An electronics box on a field vehicle needs its right-hand end closed, and a wireless antenna has to stand on that end, low down and near the lid.

The box is 133 mm deep and 208 mm high. Its top and bottom are channels of 3 mm aluminium, with 27 mm lips at lid and back. Take the lower corner on the lid side as datum. The antenna weighs 70 g, sticks out 145 mm and has an M20 x 1.5 bush; inside, a nut 30 mm across flats must turn freely. The box is hosed down and shaken on rough tracks, and its neighbours will be joined to this piece all round. Five per year.

A flat plate is enough, 133 x 208 mm with its corners rounded to 5 mm. I cut it by laser from the channels' own material, 3 mm 5052: it welds to them without trouble, resists weather uncoated, and equal thickness keeps the seam from burning through on one side.

The antenna's 20.5 mm hole sits 33 mm from the lid side and 23 mm up. The nut measures 34.6 mm over its corners, so it needs 17.3 mm. It has 20 mm to the bottom channel's inner face and 30 mm to the lid's lip, so it turns freely. This is as low as it can sensibly go.

Three millimetres also hold the antenna steady. Its 70 g put about 0.05 N m on the plate at rest, and even hard jolts stay far below what would bend it.

CAD program (build123d, mm):

```python
"""Right box end.

x = 0 is the inner face and x points out of the box, y runs from lid to back, z up.
y and z count from the vehicle's origin: the lower corner on the lid side lies at y = 302, z = 1405.
"""

from math import acos, sin, tan
from build123d import *

PLATE_Y = 435
BOX_Y = 302
BOX_FOOT = 1405
BOX_TOP = 1613
BOX_T = 3
STICK_AT = (335, 1428)
CUT = Mode.SUBTRACT
HOME = Location()


def spot(axis, u, v, w):
    """The point at w along the axis, and at u, v on the two other axes in the order x, y, z."""
    return Vector({"x": (w, u, v), "y": (u, w, v), "z": (u, v, w)}[axis])


def rounded(points, radii, closed=True):
    """Straight lines through the points, with an arc of the given radius in each corner."""
    stops = []
    for k, (p, r) in enumerate(zip(points, radii)):
        if not r or not closed and k in (0, len(points) - 1):
            stops.append((p, None, p))
            continue
        a, b = (points[k - 1] - p).normalized(), (points[(k + 1) % len(points)] - p).normalized()
        half = acos(a.dot(b)) / 2
        stops.append((p + a * (r / tan(half)), p + (a + b).normalized() * (r / sin(half) - r), p + b * (r / tan(half))))
    edges = []
    for k, (start, middle, end) in enumerate(stops):
        if middle is not None:
            edges.append(Edge.make_three_point_arc(start, middle, end))
        following = stops[(k + 1) % len(stops)][0]
        if (closed or k < len(stops) - 1) and (following - end).length > 1e-6:
            edges.append(Edge.make_line(end, following))
    return Wire(edges)


def sketch(axis, w, corners, r=0):
    """A face across the axis at w; a corner is (u, v), or (u, v, its own radius)."""
    return Face(rounded([spot(axis, c[0], c[1], w) for c in corners], [c[2] if len(c) > 2 else r for c in corners]))


def pad(axis, start, end, corners, r=0, mode=Mode.ADD, at=HOME):
    way = (at * Pos(spot(axis, 0, 0, end - start))).position - at.position
    extrude(at * sketch(axis, start, corners, r), way.length, way.normalized(), mode=mode)


def block(x0, x1, y0, y1, z0, z1, r=0, axis="z", mode=Mode.ADD, at=HOME):
    """A box between these faces, its edges along the axis rounded by r."""
    w, (u0, u1), (v0, v1) = {"x": ((x0, x1), (y0, y1), (z0, z1)), "y": ((y0, y1), (x0, x1), (z0, z1)), "z": ((z0, z1), (x0, x1), (y0, y1))}[axis]
    pad(axis, *w, [(u0, v0), (u1, v0), (u1, v1), (u0, v1)], r, mode, at)


def boss(axis, start, end, d, centres=((0, 0),), mode=Mode.ADD, at=HOME):
    way = spot(axis, 0, 0, end - start)
    add([at * Solid.make_cylinder(d / 2, way.length, Plane(spot(axis, u, v, start), z_dir=way)) for u, v in centres], mode=mode)


def holes(axis, start, end, d, centres=((0, 0),), at=HOME):
    boss(axis, start, end, d, centres, CUT, at)


with BuildPart() as part:
    block(0, BOX_T, BOX_Y, PLATE_Y, BOX_FOOT, BOX_TOP, 5, "x")
    holes("x", 0, BOX_T, 20.5, [STICK_AT])

result = part.part
```
